After stripping, four bent 0.8 mm cores stop over this support, and a 14 mm round pad presses them level on it with up to 210 N, some 900 times an hour. From the station's middle, the outer face of the conveyor's rear plate and the underside of the cores (z 0), the pad's centre is 7 mm behind the plate, and the plate offers two M4 threads at x ±7, z -18. The cores arrive and leave sideways, with ends that may hang up to 3 mm low, and screw heads on the passing fixtures come within 0.2 mm of the plate's face plane between z -6 and -2; 120 supports are needed a year.

Copper ends scrape over this block at every step, so it has to stay smooth. I mill it from C45, harden it to 40 HRC and grind the top, which sets the level of the cores. Blackening keeps off rust.

It is 26 mm wide. Both upper edges are sloped, 5 mm long and 3 mm high, so that a hanging core is lifted onto the top instead of catching on a corner. That leaves a flat of 16 mm, more than the pad's 14.

The block reaches 16 mm back from the plate, past the pad's rear edge at 14. Its front face is cut back 1 mm from just below the plate's top edge upward, which gives the fixtures' screw heads 1.2 mm of room instead of 0.2. Two M4 screws go through from behind, with heads sunk 5 mm, well below the pressed face. A block without holes couldn't be screwed on, so two 4.5 mm holes run right through at x ±7, z -18, in line with the plate's threads, each with an 8 mm counterbore 5 mm deep from behind.

CAD program (build123d, mm):

```python
"""Anvil."""

import math
from collections import defaultdict
from typing import NamedTuple
from build123d import *

def about(middle, width):
    return middle - width / 2, middle + width / 2


def onward(start, length):
    return tuple(sorted((start, start + length)))


def mid(limits):
    return sum(limits) / 2


class Span(NamedTuple):
    """The room that a piece takes in the machine. The piece's origin is the middle of its underside."""
    x: tuple
    y: tuple
    z: tuple

    @property
    def size(self):
        return Vector(*(high - low for low, high in self))

    @property
    def origin(self):
        return Vector(mid(self.x), mid(self.y), self.z[0])


PITCH, TEETH = 25.4, 10  # C2040 double-pitch chain with K1 attachments
STEP = 2 * PITCH  # a fixture on every second link
PITCH_R = PITCH / 2 / math.sin(math.pi / TEETH)
ATTACHMENT = (19, 38, 9)
RUN_LINKS = 21
CHAIN_Y, RUN_Z = -236, 705
AXLE_Z = RUN_Z - PITCH_R
IRON_X = -150
UNLOAD_X = IRON_X - STEP
PRESS_X = IRON_X + 3 * STEP
DRIVE_X = UNLOAD_X - PITCH
IDLER_X = DRIVE_X + (RUN_LINKS - 1) * PITCH
BLOCK = (24.4, 54, 6)
BLOCK_Z = RUN_Z + ATTACHMENT[2]
CORE_Z = BLOCK_Z + BLOCK[2] + 1.5  # axis of the cores
CORE_SLOT = 0.8
LAND_Z = CORE_Z - CORE_SLOT / 2
PLATE_T, PLATE_GAP, PLATE_END_R = 10, 40, 45
FRONT_PLATE = Span((DRIVE_X - PLATE_END_R, IDLER_X + PLATE_END_R), onward(CHAIN_Y - PLATE_GAP / 2, -PLATE_T), about(AXLE_Z, 2 * (BLOCK_Z - 0.2 - AXLE_Z)))
REAR_PLATE = FRONT_PLATE._replace(y=onward(CHAIN_Y + PLATE_GAP / 2, PLATE_T))
REAR_Y = REAR_PLATE.y[1]
ANVIL = Span(about(PRESS_X, 26), (REAR_Y, -190), (696, LAND_Z))


def face_of(span, axis, level=None):
    """A sketch plane square to axis, on which the machine's coordinates hold. It extrudes toward +x, -y or +z."""
    plane = {"x": Plane.YZ, "y": Plane.XZ, "z": Plane.XY}[axis]
    start = span["xyz".index(axis)][axis == "y"] if level is None else level
    return Plane(plane.z_dir * (-start if axis == "y" else start) - span.origin, plane.x_dir, plane.z_dir)


def outline(points, mode=Mode.ADD):
    """Adds a polygon to the sketch; a third number rounds that corner."""
    corners = [Vector(p[0], p[1]) for p in points]
    face = Face(Wire.make_polygon(corners))
    for point, corner in zip(points, corners):
        if len(point) > 2:
            face = face.fillet_2d(point[2], [min(face.vertices(), key=lambda v: (Vector(v) - corner).length)])
    add(face if face.normal_at().Z > 0 else -face, mode=mode)


def block(span, x=None, y=None, z=None, mode=Mode.ADD):
    """A box between limits of the machine; those left out are the piece's own."""
    box = Span(x or span.x, y or span.y, z or span.z)
    with Locations(box.origin - span.origin):
        Box(*box.size, align=(Align.CENTER, Align.CENTER, Align.MIN), mode=mode)


def mill_away(span, x=None, y=None, z=None):
    block(span, x, y, z, Mode.SUBTRACT)


def revolved(rows):
    """The solid about z whose half section runs through rows of (diameter, z)."""
    return Solid.revolve(Face(Wire.make_polygon([(d / 2, 0, z) for d, z in rows])), 360, Axis.Z)


DRILL_POINT = 0.3  # height of a 118 degree point, in diameters
HOLES = defaultdict(dict)  # piece: plain holes, as rows for revolved() and their place
SCREWS_X, SCREW_Z = about(PRESS_X, 14), 703  # the M4 threads in the rear plate
HEAD_SEAT = 5 - ANVIL.size.Y  # the heads are sunk 5 from behind; the rows' z is 0 at the plate
for x in SCREWS_X:
    HOLES["Anvil"][x] = ([(0, -ANVIL.size.Y), (8, -ANVIL.size.Y), (8, HEAD_SEAT), (4.5, HEAD_SEAT), (4.5, 0), (0, 0)],
                         Plane(origin=Vector(x, REAR_Y, SCREW_Z) - ANVIL.origin, z_dir=(0, -1, 0)))
TAPS = defaultdict(dict)  # piece: tapped holes, as size, pitch, depth and their place


def tapped_depths(part, piece):
    """Each tapped hole of a piece: size, pitch, depth, place, and whether it goes through because it would leave only a skin."""
    for (d, pitch, depth), plane in TAPS[piece].values():
        line = Axis(plane.origin + plane.x_dir * (0.49 * d), plane.z_dir)
        walls = sorted(s for point, normal in part.find_intersection_points(line) if normal.dot(plane.z_dir) > 0 and (s := (point - line.position).dot(plane.z_dir)) > 0.5)
        through = bool(walls) and walls[0] < depth + 2 * pitch + DRILL_POINT * d + 0.8
        yield d, pitch, walls[0] + 0.5 if through else depth, plane, through


def screw_holes(body, piece):
    """Drills and taps the holes that the screwed joints ask of a piece."""
    tools = [Location(plane) * revolved(rows) for rows, plane in HOLES[piece].values()]
    for d, pitch, depth, plane, through in tapped_depths(body.part, piece):
        core, end = d - pitch, depth + 2 * pitch
        floor = [(0, depth)] if through else [(core, depth), (core, end), (0, end + DRILL_POINT * core)]
        tools.append(Location(plane) * revolved([(0, 0), (d, 0), (d, depth), *floor]))
    add(tools, mode=Mode.SUBTRACT)


(left, right), (low, high) = ANVIL.x, ANVIL.z
with BuildPart() as anvil:
    with BuildSketch(face_of(ANVIL, "y")):
        outline([(left, low), (right, low), (right, high - 3), (right - 5, high), (left + 5, high), (left, high - 3)])
    extrude(amount=ANVIL.size.Y)
    mill_away(ANVIL, y=onward(REAR_Y, 1), z=(BLOCK_Z - 1, high))  # the screw heads on the fixtures pass here
    screw_holes(anvil, "Anvil")

result = anvil.part
```
